Design the inner-side half of a split cup that guides a crutch's saddle stem in its tube. This half must also stop the saddle twisting the cup round.

All depths are from the tube's rim, on which the cup hangs.

- Tube: 30 mm outside, 28 mm bore, 1 mm wall, bending away from 74 mm down. A slot in its inner side is 8 mm wide, straight for 12 mm, then round-ended.
- Stem: 23.4 mm, stroke 32 mm; its lug, 5 mm wide and 4 mm high, reaches 13.2 mm from the axis, starts 45 mm down and swings 10° each way. Its end is 50 mm down at rest. Its flange, then 33.5 mm above the rim, has a 1.5 mm fillet beneath and lands on the cup at full stroke.
- Outer half: meets this one on the plane through the axis. Tongues along its seams stand 1.5 mm proud and reach 13.1 mm from the axis. Its floor, a 22 mm disc from 86 to 90 mm down, stands into this half and carries up to 700 N, from a 17.8 mm spring and a bumper inside it.
- Twist: 3 Nm.
- The halves are never taken apart.

30,000 a year.

Twist comes first: 3 Nm at a radius of 14.5 mm is 207 N. A rigid key, 7.85 mm wide, fills the tube's slot with 0.15 mm of play and bears on 11.5 mm of flank, so 207 / (11.5 × 1) = 18 MPa. Acetal stands that, and lets the stem slide dry.

The floor of the other half needs support at its free edge. A groove takes it in with 0.15 mm of play, above a ledge 3 mm thick, so the load presses on plastic and does not peel the joint.

The seam's groove reaches 12.9 mm from the axis, where the tongue reaches 13.1. That 0.2 mm melts in ultrasonic welding, and 0.3 mm of extra depth takes the melt. The flat faces then meet and keep the bore at 23.65 mm.

A 9.5 mm slot with rounded lower corners guides the lug. All of it lies along one draw, so the injection mould needs no slide.

The part in OpenSCAD (millimetres):

```openscad
/*
Block cover: the cup's inner-side half.

z points up from the saddle's pivot, 40 mm above the tube's rim (TUBE_TOP); +y, the far side, is the inner side.
*/

$fn = 96;
eps = 0.01;

LEAST_DRAFT = 0.6;
MAIN_D = 36;
TUBE_D = 30;
TUBE_WALL = 1;
TUBE_BORE = TUBE_D - 2 * TUBE_WALL;
// a notch in the rim's far side, down to a drilled hole, takes the key of the saddle's cup
KEY_W = 8;
KEY_L = 12;
KEY_PLAY = 0.15;
PLAY = 0.25;  // of the stem, on the diameter
STROKE = 32;
FLANGE_Z = -3;
FLANGE_T = 3.5;
// fillets above and below the flange, and the depth of the cup's chamfer, which clears the lower one
FLANGE_R = 1.5;
MOUTH = 1;
STEM_D = 23.4;
STEM_END = -90;
SLOT_W = 9.5;
SLOT_Z = -85;
SLOT_CORNER = 2;
LUG_H = 4;
CUP_D = TUBE_BORE - 0.2;
CUP_LIP = 1.5;
CUP_TIP = 25;
CUP_SEAT = -126;
// the floor is one piece with the near half, and lies on a ledge of the far one
FLOOR_D = 22;
FLOOR_T = 4;
FLOOR_PLAY = 0.15;
LEDGE_T = 3;
SEAM_H = 1.5;
SEAM_TRAP = 0.3;
SPRING_D = 17.8;
NECK_Z = FLANGE_Z - FLANGE_T;
TUBE_TOP = NECK_Z - STROKE - CUP_LIP;
CUP_KNEE = STEM_END - STROKE - 0.5;
CUP_END = CUP_SEAT - FLOOR_T - LEDGE_T;

// Both halves, without the floor. It narrows where the tube begins to bend.
module cup() {
    bore = (STEM_D + PLAY) / 2;
    outer = CUP_D / 2;
    lip = TUBE_TOP + CUP_LIP;
    seat = SPRING_D / 2 + 0.3;
    slot_h = STROKE + LUG_H + SLOT_CORNER + 0.3;

    difference() {
        rotate_extrude()
            polygon([
                [seat, CUP_END], [CUP_TIP / 2, CUP_END + 0.1],
                [outer - 0.4, CUP_KNEE], [outer, CUP_KNEE + 12], [outer, TUBE_TOP],
                [TUBE_D / 2, TUBE_TOP], [TUBE_D / 2, lip - 0.2],
                [bore + FLANGE_R, lip], [bore, lip - MOUTH],
                [bore, CUP_KNEE], [seat, CUP_SEAT + 0.5]
            ]);

        // slot
        translate([0, 0, SLOT_Z])
            rotate([90, 0, 0])
                linear_extrude(2 * CUP_D, center = true)
                    hull() {
                        for (side = [-1, 1])
                            translate([side * (SLOT_W / 2 - SLOT_CORNER), SLOT_CORNER - slot_h])
                                circle(SLOT_CORNER);
                        translate([-SLOT_W / 2, -1])
                            square([SLOT_W, 1]);
                    }
    }
}

// The spring's seat, a disc that thins toward the far side; with play above and around it, its groove in the far half.
module cup_floor(play = 0) {
    bottom = CUP_SEAT - FLOOR_T;
    top = CUP_SEAT + play;
    near = -FLOOR_D / 2;
    length = FLOOR_D + 1;
    draft = length * tan(LEAST_DRAFT);

    intersection() {
        translate([0, 0, CUP_END])
            cylinder(d = FLOOR_D + 2 * play, h = -CUP_END);
        rotate([90, 0, 90])
            linear_extrude(2 * FLOOR_D, center = true)
                polygon([
                    [near, bottom], [near + length, bottom + draft],
                    [near + length, top - draft], [near, top]
                ]);
    }
}

// The near half's share of the cup. Its tongues, the inner half of the wall, run down both sides into the floor.
module near_side(height) {
    middle = (STEM_D + PLAY + CUP_D) / 4;
    edge = [
        [middle, TUBE_TOP - 5],
        [middle - 0.2, CUP_KNEE],
        [FLOOR_D / 2 + 0.7, CUP_SEAT - FLOOR_T + 0.5]
    ];

    translate([-MAIN_D / 2, -MAIN_D, 2 * CUP_END])
        cube([MAIN_D, MAIN_D, -2 * CUP_END]);

    // tongues
    translate([0, height, 0])
        rotate([90, 0, 0])
            linear_extrude(height + 1)
                polygon(concat(
                    [for (p = edge) [-p[0], p[1]]],
                    [for (i = [len(edge) - 1 : -1 : 0]) edge[i]]
                ));
}

module ring(d, bore, height) {
    difference() {
        cylinder(d = d, h = height);
        translate([0, 0, -eps])
            cylinder(d = bore, h = height + 2 * eps);
    }
}

// the key, which takes the saddle's twist
module key() {
    intersection() {
        translate([0, CUP_D / 4 + TUBE_D, TUBE_TOP])
            rotate([90, 0, 0])
                linear_extrude(TUBE_D)
                    hull()
                        for (side = [-1, 1])
                            translate([0, side * (KEY_L - 0.5)])
                                circle(d = KEY_W - KEY_PLAY);
        translate([0, 0, TUBE_TOP - 2 * KEY_L])
            ring(TUBE_D, CUP_D - 1, 2 * KEY_L + eps);
    }
}

module cover() {
    difference() {
        union() {
            cup();
            key();
        }
        near_side(SEAM_H + SEAM_TRAP);
        cup_floor(FLOOR_PLAY);
    }
}

cover();
```
